An encoder rides on the end of a motor shaft. Its body must not turn, yet it has to follow the shaft's small movements without loading its own bearings.

Measured from the end shield's mounting plane, on the shaft axis:
- four M3 threads in the shield at (±7, ±41);
- encoder body Ø58, starting at 11 mm;
- two flat pads on it, 7 mm square, at x = ±30, each with an M3 thread at 21 mm;
- shaft stub Ø24 up to 8 mm, then an encoder hub of Ø16;
- a surrounding rim of Ø92.

The shaft moves up to 0.1 mm sideways under belt pull. The encoder's seat scatters by 0.2 mm along the axis. As the motor warms from 20 to 100 °C, its aluminium housing outgrows the steel shaft by up to 0.4 mm along the axis. No more than 20 N may act on the encoder sideways. Air round it reaches 90 °C. One per motor, 2,000 a year.

The bracket has to be stiff round the axis and soft along it. A thin plate does that when it is held on two opposite sides and drives the encoder from the other two.

- It is 0.4 mm hard 301 strip, laser-cut and bent to an inside radius of 1.6 mm, four times the thickness.
- Two legs, 22 mm wide, lift the plate to 9 mm, which leaves 1.6 mm under the encoder. Their feet take the four M3 screws and end at Ø91, inside the rim.
- Two tongues, 12 mm wide, rise to the pads at x = ±30. Their slots allow 1 mm either way along the axis, so the encoder seats first and is screwed fast without strain in that direction. From tongue to tongue they give nothing: a spring screwed down 0.2 mm off centre, as the 3.4 mm holes in its feet allow, would press on the encoder with 34 N. So the four screws in the feet stay loose until the tongues are screwed fast, and are tightened last.
- A 40 mm hole clears the encoder's hub.

I estimate 170 N/mm sideways, so 0.1 mm puts 17 N on the encoder. Along the axis it is about 8 N/mm, so the 0.4 mm from warming puts 3 N on it. Both are to be tested.

The part in build123d (millimetres):

```python
"""Torque spring. A plate that stands on two legs and holds the encoder by two tongues: 170 N/mm across the axis, 8 along it, 2,000 N m a radian round it."""

import math
from build123d import *

CLEARANCE = {3: 3.4, 4: 4.5, 5: 5.5, 6: 6.6}
HOUSING_END = 432
SHAFT_END = 452
REAR_T = 12
REAR_FACE = HOUSING_END + REAR_T
ENCODER_Z = SHAFT_END + 3
ENCODER_PAD_X = 30
ENCODER_PAD_Z = 10
SPRING_T, SPRING_BEND_R, SPRING_Y, SPRING_BORE, SPRING_H = 0.4, 1.6, 33, 40, 9  # its plate stands so high on two legs
SPRING_LEG_W, SPRING_SCREW_AT, SPRING_D = 22, (7, 41), 91
SPRING_TONGUE_W, SPRING_EDGE, SPRING_SETTING = 12, 3.5, 1  # the slots take 1 mm either way
SPRING_SCREWS = [(a * SPRING_SCREW_AT[0], b * SPRING_SCREW_AT[1]) for a in (-1, 1) for b in (-1, 1)]


def corner_arc(before, corner, after):
    """Start, middle and end of the arc that rounds a corner (u, v, radius)."""
    point = Vector(corner[:2])
    a, b = (Vector(before[:2]) - point).normalized(), (Vector(after[:2]) - point).normalized()
    half = math.radians(a.get_angle(b)) / 2
    reach, rise = corner[2] / math.tan(half), corner[2] * (1 / math.sin(half) - 1)
    return point + a * reach, point + (a + b).normalized() * rise, point + b * reach


def edges_through(corners):
    """Lines (start, None, end) and arcs (start, middle, end) once round the corners."""
    turns = [corner_arc(corners[k - 1], c, corners[(k + 1) % len(corners)]) if len(c) == 3 else (Vector(c), None, Vector(c)) for k, c in enumerate(corners)]
    edges = []
    for turn, following in zip(turns, turns[1:] + turns[:1]):
        edges += [turn] * bool(turn[1]) + [(turn[2], None, following[0])]
    return edges


def outline(corners, plane=Plane.XY):
    """A face through corners (u, v) or (u, v, radius)."""
    with BuildSketch(plane) as sketch:
        with BuildLine():
            for start, middle, end in edges_through(corners):
                ThreePointArc(start, middle, end) if middle else Line(start, end)
        make_face()
    return sketch.sketch


def circles(places, d, plane=Plane.XY):
    with BuildSketch(plane) as sketch:
        with Locations(*places):
            Circle(d / 2)
    return sketch.sketch


SPRING_LEG_Y = SPRING_Y + SPRING_BEND_R  # the inner faces of the torque spring's legs
SPRING_X = ENCODER_PAD_X - SPRING_BEND_R
SPRING_SLOT_Z = ENCODER_Z + ENCODER_PAD_Z - REAR_FACE
SPRING_TOP = SPRING_SLOT_Z + SPRING_SETTING + SPRING_EDGE


def torque_spring_plate():
    """Eight sides, with a leg or a tongue on every second one."""
    x, y = SPRING_LEG_W / 2, SPRING_TONGUE_W / 2
    half = [(SPRING_X, -y), (SPRING_X, y), (x, SPRING_Y), (-x, SPRING_Y)]
    with BuildSketch() as sketch:
        Polygon(*half, *[(-u, -v) for u, v in half], align=None)
        Circle(SPRING_BORE / 2, mode=Mode.SUBTRACT)
    return sketch.sketch


t, r, leg, tongue, toe = SPRING_T, SPRING_BEND_R, SPRING_LEG_Y, ENCODER_PAD_X, SPRING_D / 2
under, top, root = SPRING_H, SPRING_H + SPRING_T, SPRING_BORE / 2 + 2
leg_side = [(root, under), (leg, under, r), (leg, 0, r + t), (toe, 0), (toe, t), (leg + t, t, r), (leg + t, top, r + t), (root, top)]
tongue_side = [(root, top), (root, under), (tongue + t, under, r + t), (tongue + t, SPRING_TOP), (tongue, SPRING_TOP), (tongue, top, r)]
with BuildPart() as spring:
    extrude(outline(leg_side, Plane.YZ), SPRING_LEG_W / 2, both=True)
    extrude(circles([(0, 0)], SPRING_D), top, mode=Mode.INTERSECT)
    extrude(circles(SPRING_SCREWS, CLEARANCE[3]), t, mode=Mode.SUBTRACT)
    extrude(outline(tongue_side, Plane.XZ), SPRING_TONGUE_W / 2, both=True)
    with BuildSketch(Plane.YZ):
        with Locations((0, SPRING_SLOT_Z)):
            SlotCenterToCenter(2 * SPRING_SETTING, CLEARANCE[3], rotation=90)
    extrude(amount=toe, mode=Mode.SUBTRACT)
    mirror(about=Plane.YZ)
    mirror(about=Plane.XZ)
    extrude(Pos(0, 0, under) * torque_spring_plate(), t, dir=(0, 0, 1))

result = spring.part
```
